- Presses a felt wiper flat against the rear end of a grinder's saddle and backs it close to its sweeping edge. Needed: 300 a year.
- Datum: the dovetail's centreline at the level of the flat ways.
- The felt is 3 mm thick, reaches from -77 to 75 mm across and 25.5 mm up, and is squeezed 0.3 mm by the ways.
- The iron ways are two flats and a 60 degree dovetail, 18 mm high and 108 mm wide on top. Nothing hard may touch them.
- The saddle has M4 threads at -68 and 65 mm, 13 mm up, for screws with 3.1 mm heads.
- Felt, plate and heads share a rebate 8 mm deep and 26 mm high. A rubber flap hangs across its mouth.
- Load: only the drag of the felt.
- Oil and abrasive dust all round.

Screws alone would hold the felt at two points and let its edge fold back. A stiff plate behind it leaves only a short lip free.

Its edge follows the ways at a distance of 1.5 mm. The felt's 0.3 mm squeeze is then a fifth of that gap, which the lip can take up without folding, and the plate stays clear of the scraped iron.

The rebate leaves 8 - 3 - 3.1 = 1.9 mm for the plate. Sheet of 1.52 mm fits, with 0.4 mm to spare before the rubber flap.

Above the dovetail a 6 mm strip joins the two sides, so the plate stays one piece and also backs the felt there. The holes are 4.5 mm.

It is laser-cut from galvanised sheet, whose zinc protects the faces without painting.

The part in FreeCAD (millimetres):

```python
"""Wiper plate, lying on z = 0: x runs across the ways, and y up from the flats. The dovetail's centreline is at x = -16."""

import FreeCAD as App
import Part
from FreeCAD import Vector
from math import radians, sin, tan

CLEARANCE = {2.5: 2.9, 3: 3.4, 4: 4.5, 5: 5.5, 6: 6.6, 8: 9, 10: 11, 12: 13}
DOVETAIL_W = 110
DOVETAIL_H = 18
DOVETAIL_ANGLE = 60
CROSS_Y = -16
WIPER_Y = (-93, 59)
WIPER_H = 26
WIPER_LIP = 1.5
WIPER_SCREWS = [(-84, 13), (49, 13)]
WIPER_PLATE_T = 1.52


def prism(points, height):
    """A plate through the corners; a third number rounds that corner."""
    corners = [Vector(point[0], point[1], 0) for point in points]
    solid = Part.Face(Part.makePolygon(corners + corners[:1])).extrude(Vector(0, 0, height))
    for u, v, radius in (point for point in points if any(point[2:])):
        middle = Vector(u, v, height / 2)
        edges = [e for e in solid.Edges if e.CenterOfMass.distanceToPoint(middle) < 1e-4]
        solid = solid.makeFillet(radius, edges)
    return solid


def flank(height):
    """Half the dovetail's width, at a height above the flat ways."""
    return DOVETAIL_W / 2 - (DOVETAIL_H - height) / tan(radians(DOVETAIL_ANGLE))


def wiper_outline(gap):
    """As (x, y) on the saddle's end; it stands off the ways by gap."""
    side, top = WIPER_Y[0], WIPER_H - 0.5
    low = flank(gap) + gap / sin(radians(DOVETAIL_ANGLE))
    high = flank(DOVETAIL_H + gap) + gap / sin(radians(DOVETAIL_ANGLE))
    return [
        (side, gap),
        (CROSS_Y - low, gap),
        (CROSS_Y - high, DOVETAIL_H + gap, 0.5),
        (CROSS_Y + high, DOVETAIL_H + gap, 0.5),
        (CROSS_Y + low, gap),
        (WIPER_Y[1], gap),
        (WIPER_Y[1], top),
        (side, top),
    ]


gap = WIPER_LIP
thick = WIPER_PLATE_T

leaf = prism(wiper_outline(gap), thick)
for x, y in WIPER_SCREWS:
    leaf = leaf.cut(Part.makeCylinder(CLEARANCE[4] / 2, thick, Vector(x, y, 0)))

result = leaf
Part.show(result)
```
